This piece leads 60 l/s of water from a stainless tube, 108 mm outside and 100 inside, into the nozzle of a fire monitor. From the tube's end, the nozzle's rear face lies 90 mm on. The nozzle, of anodised aluminium, has an M72 × 2 thread in its first 14 mm, then a 70 mm bore, a smooth 68 mm one from 36 mm on, and 44 mm from its rear face a loose disc with openings inside a 58 mm circle, which our piece must hold against its shoulder. A flow straightener will stand between 8 and 68 mm from the tube. Pressure reaches 16 bar and the jet's recoil is 2.3 kN. The nozzle comes off for service; 100 a year, used outdoors.

Butt welding to the stainless tube settles the material, 304, and a round piece with a thread and a seal groove is a turning job, from hollow bar. The bore narrows evenly from 100 to 68 mm over 77 mm, about 12 degrees a side, then to the disc's 58 mm. The outside follows it with a wall of about 4 to 4.5 mm.

Behind the M72 × 2 thread a smooth spigot runs on to 134 mm from the tube, and its end holds the disc. An O-ring near that end keeps the water inside out of the thread. Rain can still creep in from the thread's open rear end, and wet aluminium seizes on stainless steel, so the thread gets anti-seize paste each time the nozzle goes on; with both, the nozzle still unscrews after years outdoors. The thinnest section is at the thread's relief, with 2.6 mm of wall. If 16 bar acts on the whole 68 mm spigot it pulls with 5.8 kN, which is 11 MPa there.

The model, in CadQuery:

```python
"""Reducer."""

import cadquery as cq

TUBE_D, TUBE_WALL = 108, 4
TUBE_R, WAY_R = TUBE_D / 2, TUBE_D / 2 - TUBE_WALL
PLAY = 0.03
GROOVE_W = 3.6
GROOVE_DEPTH = 2


def o_groove(r, z, width=GROOVE_W, depth=GROOVE_DEPTH):
    return r - depth, z - width / 2, z + width / 2


SPIGOT_END = 134
SPIGOT_R = 34
SPIGOT_SEAL = 129.8
THROAT_R = 29
CONE_FROM = 3
CONE_TO = 80
CONE_END_R = 34

outside = [
    (TUBE_R, 0), (TUBE_R, CONE_FROM), (38, 83), (38, 85), (36, 85),
    (36, 103 - 1.3), (36 - 1.3, 103), (SPIGOT_R - PLAY, 103),
    (SPIGOT_R - PLAY, SPIGOT_END - 0.7), (SPIGOT_R - PLAY - 0.7, SPIGOT_END),
]
inside = [(WAY_R, 0), (WAY_R, CONE_FROM), (CONE_END_R, CONE_TO), (THROAT_R, 92), (THROAT_R, SPIGOT_END)]
grooves = [(34.5, 85, 89), o_groove(SPIGOT_R, SPIGOT_SEAL)]

# The half section: up its outside and down its inside
result = (
    cq.Workplane("XZ")
    .polyline(outside + inside[::-1])
    .close()
    .revolve(360, (0, 0, 0), (0, 1, 0))
)

for r, start, end in grooves:
    ring = cq.Workplane("XY", origin=(0, 0, start)).circle(r + 5).circle(r).extrude(end - start)
    result = result.cut(ring)
```
